This end piece carries an 11.7 kg servo motor on its machine, through an FF115 face: 95 j6 pilot, 3 mm high, and four 10 mm holes for M8 bolts, fitted from behind, on a 115 mm circle on the diagonals. Measured back from that face, it holds a 47 x 14 mm bearing from 11 to 25 mm; a 65 mm brake whose 46.94 mm spigot presses on the bearing at 25, whose body starts at 27, and which has four M4 threads on a 54 mm circle and, midway between two, a 3 mm dowel's slot at 28 mm radius; and, at 45.5, a 115 mm square housing with a 100 mm bore and M5 tie rods at 66 mm radius on the diagonals. A 24.4 mm sleeve turns in its nose without touching; the bearing brings 730 N radially and 255 N axially, the brake 9 N m, splash must stay out, and 3000 are needed a year.

The piece joins a machine face, a bearing, a brake and a housing, so most of its accuracy lies in turned seats. I gravity die-cast it in A356 with 1.1 mm of stock on those seats and turn it from both sides.

An octagonal neck, 92.5 mm across the diagonals at the flange, leaves the bolts room; the backs of the 7.5 mm thick ears are milled flat for their washers. Inside, the neck clears the brake.

The bearing boss ends at 26.8 mm, 0.2 short of the brake's body, so the brake's spigot clamps the bearing and not the boss. The dowel's hole is 2.98 mm, a press fit; the dowel carries 9 N m / 28 mm = 321 N.

The nose is bored 25 mm, which leaves a 0.3 mm gap, 8 mm long, round the sleeve. At the rear, a 99.94 mm spigot with an O-ring groove centres the housing. The 7 mm foot has flat seats for the tie-rod nuts.

The part in build123d (millimetres):

```python
"""Front shield."""

from functools import cache
from math import cos, hypot, radians, sin, tan
from build123d import *

BODY, BODY_R = 115, 21
HOUSING_AT = 45.5
TIE_R = 66
TIE_D = 5
SHIELD_STOCK = 1.1
CHAMFER = 0.5
PILOT_PLAY = 0.06
PIN_PRESS = 0.02  # holes for dowels are reamed so much under size
CLEAR = {2.5: 2.9, 3: 3.4, 4: 4.5, 5: 5.5}
FLANGE, FLANGE_CORNER_D, FLANGE_T = 104, 140, 7.5
BOLT_CIRCLE, BOLT_HOLE = 115, 10
PILOT_D, PILOT_H = 95, 3
RECESS_D, RECESS_Z = 88, 7
NOSE_D, NOSE_Z, NOSE_BORE = 39, 1, 25
SPOKES, SPOKE_W = 8, 2.2
BRAKE_SCREW_R, BRAKE_PAD_D, BRAKE_PAD_Z = 27, 12, 4
BRAKE_SEAT_D, BRAKE_SEAT_Z = 9, 5.5
NECK_DIAGONAL, NECK_WALL, NECK_FILLET, NECK_FLARE = 92.5, 4, 3, 3.5
BOLT_SEAT_R = BOLT_CIRCLE / 2 - 9  # the backs of the ears are milled flat to here, for M8 washers
SEAM = 0.6
RIB_W, RIB_Z = 4, 10
FOOT_Z, NUT_SEAT_D, NUT_SEAT_BLEND = 38.5, 122, (116, 0.7)
FRONT_ROOM_D, FRONT_BOSS_D, FRONT_BOSS_Z = 93, 55, 26.8  # the boss ends short of the brake, which clamps the bearing
FRONT_RELIEF_D, FRONT_RELIEF_Z = 34, 9
BRAKE_PIN, BRAKE_PIN_R, BRAKE_PIN_ANGLE = (3, 12), 28, 45  # dowel that takes the brake's torque
FRONT_REGISTER = 100
SPIGOT_L = 6.5
GROOVE_Z = 2
GROOVE_W = 2
GROOVE_DEPTH = 1.2
FRONT_BEARING, FRONT_BEARING_AT = (20, 47, 14), 11  # bore, outside, width
BRAKE_D = 65


def polar(r, angle):
    return r * cos(radians(angle)), r * sin(radians(angle))


def ring_of(r, count, start=0, centre=(0, 0)):
    return [(centre[0] + x, centre[1] + y) for x, y in (polar(r, start + k * 360 / count) for k in range(count))]


def lean(depth, angle):
    return depth * tan(radians(angle))


TIES = ring_of(TIE_R, 4, 45)
BOLT_HOLES = ring_of(BOLT_CIRCLE / 2, 4, 45)
BRAKE_SCREWS, BRAKE_DOWEL = ring_of(BRAKE_SCREW_R, 4), polar(BRAKE_PIN_R, BRAKE_PIN_ANGLE)


def level(z):
    return Plane.XY.offset(z)


def turned(profile, mode=Mode.ADD):
    with BuildSketch(Plane.XZ) as section:
        Polygon(*[(d / 2, z) for d, z in profile], align=None)
    revolve(section.sketch, Axis.Z, mode=mode)


def bored(profile):
    turned([(0, profile[0][1]), *profile, (0, profile[-1][1])], Mode.SUBTRACT)


def posts(points, d, z0, z1, draft=0, mode=Mode.ADD, plane=Plane.XY):
    """Round bosses from z0 to z1, d across at z1."""
    with BuildSketch(plane.offset(z0) if z1 > z0 else plane.offset(z0).reverse()) as feet:
        with Locations(*[(x, y if z1 > z0 else -y) for x, y in points]):
            Circle(d / 2 + lean(abs(z1 - z0), draft))
    extrude(feet.sketch, abs(z1 - z0), taper=draft, mode=mode)


def holes(points, d, z0, z1, plane=Plane.XY):
    posts(points, d, z0, z1, mode=Mode.SUBTRACT, plane=plane)


def edges_at(shape, z):
    return [e for e in shape.edges() if all(abs((e @ t).Z - z) < 1e-3 for t in (0, 0.3, 1))]


def rounded_outline(corners):
    """A face from corners (x, y, radius)."""
    with BuildSketch() as outline:
        Polygon(*[c[:2] for c in corners], align=None)
        for x, y, r in corners:
            if r:
                fillet(outline.vertices().sort_by_distance((x, y, 0))[0], r)
    face = outline.sketch.face()
    return face if face.normal_at().Z > 0 else -face


def spigot_profile(register, z, way):
    """A shield's spigot with its O-ring groove, from the tip to the shoulder at z."""
    d, root = register - PILOT_PLAY, register - 2 * GROOVE_DEPTH
    steps = [(d - 1, SPIGOT_L), (d, SPIGOT_L - 1), (d, GROOVE_Z + GROOVE_W), (root, GROOVE_Z + GROOVE_W), (root, GROOVE_Z), (d, GROOVE_Z), (d, 0)]
    return [(dia, z + way * along) for dia, along in steps]


FRONT_BORE = [(FRONT_BEARING[1] + 1, FRONT_BOSS_Z), (FRONT_BEARING[1], FRONT_BOSS_Z - CHAMFER), (FRONT_BEARING[1], FRONT_BEARING_AT),
              (FRONT_RELIEF_D, FRONT_BEARING_AT), (FRONT_RELIEF_D, FRONT_RELIEF_Z), (NOSE_BORE, FRONT_RELIEF_Z), (NOSE_BORE, 0)]
NUT_SEAT = [(FLANGE_CORNER_D + 10, FOOT_Z), (NUT_SEAT_D, FOOT_Z), (NUT_SEAT_BLEND[0], FOOT_Z - NUT_SEAT_BLEND[1])]
BRAKE_PIN_AT = FRONT_BOSS_Z - 7
PILOT = [(PILOT_D - 1, -PILOT_H), (PILOT_D, CHAMFER - PILOT_H), (PILOT_D, 0)]


@cache
def front_shield_casting():
    mouth = HOUSING_AT + SPIGOT_L + SHIELD_STOCK
    rim = RECESS_D - 2 * lean(NOSE_Z + PILOT_H, 3)
    with BuildPart() as pocket:  # between two spokes
        with BuildSketch(level(NOSE_Z)) as sector:
            apex, spread = SPOKE_W / 2 / sin(radians(180 / SPOKES)), lean(BODY, 180 / SPOKES)
            Polygon((0, apex), (spread, apex + BODY), (-spread, apex + BODY), align=None)
            Circle(rim / 2 - 0.1, mode=Mode.INTERSECT)
            Circle(NOSE_D / 2, mode=Mode.SUBTRACT)
            fillet(sector.vertices(), 1.6)
        extrude(amount=RECESS_Z - NOSE_Z, taper=3)
        fillet(edges_at(pocket, RECESS_Z), 0.8)
    with BuildPart() as room:  # holds the brake
        with BuildSketch(level(mouth).reverse()) as opening:
            Circle(FRONT_ROOM_D / 2)
            Rectangle(NECK_DIAGONAL - 2 * NECK_WALL + 2, NECK_DIAGONAL - 2 * NECK_WALL + 2, rotation=45, mode=Mode.INTERSECT)
            fillet(opening.vertices(), 8)
        extrude(amount=mouth - FRONT_BEARING_AT, taper=1.5)
        fillet(edges_at(room, FRONT_BEARING_AT), 1.5)
    with BuildPart() as casting:
        # flange and octagonal neck
        with BuildSketch(level(-SHIELD_STOCK)) as flange:
            Rectangle(FLANGE, FLANGE)
            Circle(FLANGE_CORNER_D / 2, mode=Mode.INTERSECT)
            fillet(flange.vertices(), 2)
        extrude(amount=FOOT_Z + SHIELD_STOCK)
        for angle in range(45, 360, 90):
            flat, out = NECK_DIAGONAL / 2, FLANGE_CORNER_D / 2 + 1
            scoop = rounded_outline([(out, FLANGE_T + 0.3, 0), (out, HOUSING_AT, 0), (flat + lean(HOUSING_AT - FLANGE_T, NECK_FLARE), HOUSING_AT, 0),
                                     (flat, FLANGE_T + 1.1, NECK_FILLET)])
            extrude(Rot(0, 0, angle) * (Plane.XZ * scoop), FLANGE / 2, both=True, mode=Mode.SUBTRACT)
        # foot, its front face coned for the die's slides
        with BuildPart():
            with BuildSketch(level(FOOT_Z - 3)):
                RectangleRounded(BODY, BODY, BODY_R)
            extrude(amount=HOUSING_AT + SHIELD_STOCK - FOOT_Z + 3)
            bored([(156, FOOT_Z - 4), (156, FOOT_Z - 0.1), (76, FOOT_Z - 0.1 - lean(40, 1.5))])
        fillet([e for e in casting.edges() if all(abs((e @ t).Z - FOOT_Z + 1) < 1 and hypot((e @ t).X, (e @ t).Y) < BODY / 2 - 2 for t in (0, 0.5, 1))], NECK_FILLET)
        # four ribs from the foot, running out on the sides of the neck
        for angle in range(0, 360, 90):
            with BuildPart():
                with BuildSketch(level(RIB_Z).rotated((0, 0, angle))):
                    Polygon((FLANGE / 2 - 1, -RIB_W / 2 - 0.4), (BODY / 2, -RIB_W / 2), (BODY / 2, RIB_W / 2), (FLANGE / 2 - 1, RIB_W / 2 + 0.4), align=None)
                extrude(amount=FOOT_Z - RIB_Z + 1)
                with BuildSketch(Plane.XZ.rotated((0, 0, angle))):
                    Polygon((FLANGE / 2 - 0.1, RIB_Z), (BODY / 2 + 1, RIB_Z), (BODY / 2 + 1, FOOT_Z - 0.6), (BODY / 2, FOOT_Z - 0.6), align=None)
                extrude(amount=RIB_W, both=True, mode=Mode.SUBTRACT)
        # pilot ring and ribbed recess
        posts([(0, 0)], PILOT_D + 2 * SHIELD_STOCK, -SHIELD_STOCK, -PILOT_H - SHIELD_STOCK, 3)
        posts([(0, 0)], rim, -PILOT_H - 2, NOSE_Z, 3, Mode.SUBTRACT)
        with PolarLocations(0, SPOKES):
            add(pocket.part, mode=Mode.SUBTRACT)
        posts(BRAKE_SCREWS, BRAKE_PAD_D, RECESS_Z, BRAKE_PAD_Z, 5)
        # spigot, room and bearing boss
        posts([(0, 0)], FRONT_REGISTER + 2 * SHIELD_STOCK, HOUSING_AT + SHIELD_STOCK, mouth, 2)
        add(room.part, mode=Mode.SUBTRACT)
        with BuildSketch(level(FRONT_BEARING_AT)) as boss:
            Circle(FRONT_BOSS_D / 2 + 0.5)
            with Locations(*BRAKE_SCREWS):
                Circle(5)
            with Locations(BRAKE_DOWEL):
                Circle(4.5)
            fillet([v for v in boss.vertices() if abs(hypot(v.X, v.Y) - FRONT_BOSS_D / 2 - 0.5) < 0.01], 2)
        extrude(amount=FRONT_BOSS_Z + SHIELD_STOCK - FRONT_BEARING_AT, taper=2.5)
        seat = FRONT_BEARING[1] - 2 * SHIELD_STOCK
        bored([(seat, FRONT_BOSS_Z + SHIELD_STOCK), (seat - 2 * lean(FRONT_BOSS_Z - FRONT_BEARING_AT, 2.4), FRONT_BEARING_AT + SHIELD_STOCK),
               (NOSE_BORE - 2 * SHIELD_STOCK, FRONT_BEARING_AT + SHIELD_STOCK), (NOSE_BORE - 2 * SHIELD_STOCK - 2 * lean(FRONT_BEARING_AT, 3), NOSE_Z)])
    return casting.part


with BuildPart() as shield:
    add(front_shield_casting())
    turned([(0, -PILOT_H), *PILOT, (2 * BODY, 0), (2 * BODY, -2 * PILOT_H), (0, -2 * PILOT_H)], Mode.SUBTRACT)
    tip = HOUSING_AT + SPIGOT_L
    turned([(0, tip), *spigot_profile(FRONT_REGISTER, HOUSING_AT, 1), (2 * BODY, HOUSING_AT), (2 * BODY, tip + 2), (0, tip + 2)], Mode.SUBTRACT)
    bored([(BRAKE_D + 2, FRONT_BOSS_Z + 2), (BRAKE_D + 2, FRONT_BOSS_Z), *FRONT_BORE])
    turned([*NUT_SEAT, (NUT_SEAT[0][0], NUT_SEAT[-1][1])], Mode.SUBTRACT)  # flat seats for the nuts
    with BuildSketch(level(FLANGE_T)):
        with PolarLocations(BOLT_SEAT_R, 4, 45):
            Rectangle(FLANGE / 2, FLANGE / 2, align=(Align.MIN, Align.CENTER))
    extrude(amount=4, mode=Mode.SUBTRACT)
    holes(BOLT_HOLES, BOLT_HOLE, 0, FLANGE_T)
    holes(TIES, CLEAR[TIE_D], FOOT_Z, HOUSING_AT)
    holes(BRAKE_SCREWS, BRAKE_SEAT_D, BRAKE_PAD_Z, BRAKE_SEAT_Z)
    holes(BRAKE_SCREWS, CLEAR[4], BRAKE_SEAT_Z, FRONT_BOSS_Z)
    holes([BRAKE_DOWEL], BRAKE_PIN[0] - PIN_PRESS, FRONT_BOSS_Z, BRAKE_PIN_AT - 1)
    chamfer(shield.faces().filter_by(Plane.XY).filter_by_position(Axis.Z, HOUSING_AT - 0.1, HOUSING_AT + 0.1)[0].outer_wire().edges(), SEAM)

result = shield.part
```
